- Job: the fixed axle of a bottom roller on a 2 t tracked vehicle.
- Measured from the roller's middle, two 30 × 62 × 16 ball bearings have their inner faces at 34 mm on each side. Cassette oil seals of 30 mm bore sit from 54 to 64 mm; their lips run on sleeves of their own, which stand still on the axle.
- The track frame's two plates stand 164 mm apart inside, and are 12 mm (inboard) and 8 mm (outboard) thick. Each has a slot 18.6 mm wide, open at the bottom, whose closed top is rounded for a 30 mm bar.
- The roller turns and the axle must not. It needs about 1 mm of room between the plates, to go in easily.
- Half the vehicle can rest on one roller: 10 kN, shared by both ends.
- A worn roller must drop out downward, and must not fall out in use.
- It works in mud and water, with oil inside the roller. Yearly need: 400.

Each end carries 5 kN, and the bearing's centre is about 44 mm inside the frame plate's. That bends the 30 mm section with 220 N m, or 83 MPa, which C45 takes without heat treatment. The axle is turned from both ends and ground where the bearings sit, only 0.01 mm over size, because their inner rings stand still and need no tighter fit.

A 36 mm shoulder, 68 mm long, sets the bearings' distance. The main length is 163 mm, 1 mm less than the gap between the plates.

Beyond it each end goes on for 10 mm with two milled flats 18 mm apart. They slide up the slots and stop the axle from turning, and the vehicle's weight presses the ends against the closed tops. So no screw carries the load. Each end has an M12 thread, 28 mm deep. The inboard bolt and washer clamp the 12 mm plate against the step where the flats begin, so the roller can't drop out.

CAD program (FreeCAD, mm):

```python
"""Roller axle. It lies along z, with z = 0 at the roller's middle; in the vehicle y points up."""

import FreeCAD as App
import Part
from FreeCAD import Vector

PITCH = 1.75  # ISO coarse thread, M12
LEAD_IN = 1
SNUG = 0.01
BEARING_BORE, BEARING_WIDTH = 30, 16
SEAL_SET = 1
AXLE_PLAY = 1
SEAL_WIDTH = 10
FRAME_IN = 82
HUB = 130
SPAN = 2 * FRAME_IN  # between the frame's plates
FLATS = 18
STUB = 10
SCREW = 12
SHOULDER = 36


def blind(d, deep, top):
    """A hole that goes down from z = top: d wide and deep long, then the drill's run-on and point."""
    drill = d - PITCH
    end = deep + 3 * PITCH
    down = Vector(0, 0, -1)
    return [
        Part.makeCylinder(d / 2, deep, Vector(0, 0, top), down),
        Part.makeCylinder(drill / 2, end, Vector(0, 0, top), down),
        Part.makeCone(drill / 2, 0, 0.3 * drill, Vector(0, 0, top - end), down),
    ]


# From a wheel's middle to its bearing's outer face; a circlip and a seal stand beyond it.
bearing_end = HUB / 2 - SEAL_SET - SEAL_WIDTH - 4
bearing_z = bearing_end - BEARING_WIDTH
axle_thread = 2 * SCREW + 4

d, shoulder = BEARING_BORE + SNUG, (SPAN - AXLE_PLAY) / 2
end = shoulder + STUB

journal = Part.makeCylinder(d / 2, end - LEAD_IN - bearing_z, Vector(0, 0, bearing_z))
lead_in = Part.makeCone(d / 2, (d - LEAD_IN) / 2, LEAD_IN, Vector(0, 0, end - LEAD_IN))
axle_end = journal.fuse(lead_in)
for x in (FLATS / 2, -d):
    flat = Part.makeBox(d - FLATS / 2, 2 * d, STUB + 1, Vector(x, -d, shoulder))
    axle_end = axle_end.cut(flat)
for tool in blind(SCREW, axle_thread, end):
    axle_end = axle_end.cut(tool)

middle = Part.makeCylinder(SHOULDER / 2, 2 * bearing_z, Vector(0, 0, -bearing_z))
other_end = axle_end.rotated(Vector(0, 0, 0), Vector(1, 0, 0), 180)

result = middle.multiFuse([axle_end, other_end]).removeSplitter()
Part.show(result)
```
